The mast of a bench robot carries an emergency stop button and an overview camera above a counter.

Heights are from the counter top:
- The lower end stands in a foot at 19 mm. The foot clamps it up to 61 mm, in a round bore of 20.1 mm.
- A camera sleeve with the same bore clamps it between 600 and 650 mm, and must turn and slide for setting.
- The upper end, at 690 mm, carries the button's housing. Housing and foot will be made to suit the mast's inside.
- Two leads of 2.5 mm run down inside.
- Someone may shove the button sideways with 50 N, at 752 mm. The mast may sway but must not stay bent.
- It is wiped down daily and stands in plain view.

The shove decides the section. Above the foot its lever is 752 − 61 = 691 mm, which gives 34.6 N m. A tube of 20 mm with a 1.5 mm wall has a section modulus of 375 mm³, so it sees 92 MPa. 6063-T6 yields at about 170 MPa, so the mast springs back. The top moves about 21 mm under the shove, which is acceptable for a button.

The 17 mm bore passes both leads with room to spare. The tube is a stock size, sawn square to 671 mm and anodised black. Extruded tube may be some 0.3 mm oversize and would not enter the 20.1 mm bores, so drawn tube is bought, and any that measures over 20.05 mm is left out. It has no holes or flats: both clamps grip the plain surface, so the camera can be set to any height and direction, and nothing weakens the section just above the foot, where bending is greatest.

The model, in build123d:

```python
"""Mast."""

import functools
from build123d import *

DECK_Z = 8
DECK_T = 6
DECK_TOP = DECK_Z + DECK_T
MAST_D = 20
MAST_WALL = 1.5
MAST_TOP = 690
FOOT_FLOOR = 5
MAST_Z = DECK_TOP + FOOT_FLOOR


@functools.cache
def make_mast():
    with BuildPart() as p:
        with BuildSketch(Plane.XY.offset(MAST_Z)):
            Circle(MAST_D / 2)
            Circle(MAST_D / 2 - MAST_WALL, mode=Mode.SUBTRACT)
        extrude(amount=MAST_TOP - MAST_Z)
    return p.part


result = make_mast()
```
